- Holds six live terminals above a reactor's core and takes their cables' pull: 190 N on any one, horizontal.
- Datum: the core's middle, x across, y to the rear.
- Terminal screws: x = 0 and ±65 mm, at y = −24.5 and y = 35 mm. Each has a nut below with an 8.8 mm collar, 2.2 mm long, that must bear on the terminal, and a 12 mm flange.
- Copper necks, 10 × 2 mm, rise beside the board with outer faces at y = −36.5 and 47 mm. They bend inwards over its top, 1.6 mm inside radius. The board must stop them turning at 2 N·m.
- Two M3 cover posts: x = ±68, y = 5.25 mm.
- Support: four steel lips with 2.5 mm rivet holes at x = ±30, y = ±22.5 mm.
- An 8 mm driver passes down at x = ±34.5, y = −52.25 and 51.75 mm.
- Terminals reach about 120 °C. 2,000 a year.

Hot terminals and a steady pull rule out a soft plastic. Glass-epoxy laminate, 2 mm thick, is stiff and insulates. The 2.2 mm collars are 0.2 mm longer than it is thick, so they bear on the terminals and the screws don't clamp the board. Routing and drilling it needs no mould.

The board is 154 × 83.5 mm. Its long edges lie flush with the necks' outer faces, which leaves 0.75 mm beside the driver at the rear.

Six edge notches, 10.5 mm wide and 4.5 mm deep, key the necks. At 2 N·m and a lever of about 11 mm, a neck pushes on its notch with 180 N. The notches' inner corners have a radius of 1.6 mm for the cutter.

The collars pass through 9 mm holes, small enough for the 12 mm flanges to hold from below. A 190 N pull presses a collar on its hole with 190 / (8.8 × 2) = 11 MPa. The rivet holes are 2.6 mm, slightly wider than those in the lips, and the post holes 3.4 mm.

The part in CadQuery (millimetres):

```python
"""Terminal board. The origin lies over the core's middle."""

import cadquery as cq

PITCH = 65
BAR_T = 2.5
TERMINAL_T = 2
NECK_W = 10
SCREW_IN = 12
COLLAR_HOLE = 9
FORMER_D = 64
END_BUILD = 10.5
START_Y = -FORMER_D / 2 - BAR_T  # inner face of the front necks
FINISH_Y = FORMER_D / 2 + END_BUILD + BAR_T  # inner face of the rear necks
ARM_X = 30
BOARD_W, BOARD_T = 154, 2
BOARD_FRONT, BOARD_REAR = START_Y - TERMINAL_T, FINISH_Y + TERMINAL_T
BOARD_D = BOARD_REAR - BOARD_FRONT
BOARD_Y = (BOARD_FRONT + BOARD_REAR) / 2
NOTCH_IN, NOTCH_PLAY, NOTCH_R = 4.5, 0.5, 1.6
RIVET_Y = 22.5
RIVET_CLEAR = 2.6
POST_X = 68
POST_HOLE = 3.4
LEGS = [-PITCH, 0, PITCH]
NOTCHES = [(x, y) for y in (BOARD_FRONT, BOARD_REAR) for x in LEGS]
TERMINALS = [(x, y) for y in (BOARD_FRONT + SCREW_IN, BOARD_REAR - SCREW_IN) for x in LEGS]
RIVETS = [(x, y) for x in (-ARM_X, ARM_X) for y in (-RIVET_Y, RIVET_Y)]
POSTS = [(-POST_X, BOARD_Y), (POST_X, BOARD_Y)]

notches = (
    cq.Workplane("XY")
    .pushPoints(NOTCHES)
    .rect(NECK_W + NOTCH_PLAY, 2 * NOTCH_IN)
    .extrude(BOARD_T)
    .edges("|Z")
    .fillet(NOTCH_R)
)

board = (
    cq.Workplane("XY")
    .pushPoints([(0, BOARD_Y)])
    .rect(BOARD_W, BOARD_D)
    .pushPoints(RIVETS)
    .circle(RIVET_CLEAR / 2)
    .pushPoints(POSTS)
    .circle(POST_HOLE / 2)
    .pushPoints(TERMINALS)
    .circle(COLLAR_HOLE / 2)
    .extrude(BOARD_T)
    .cut(notches)
)

result = board
```
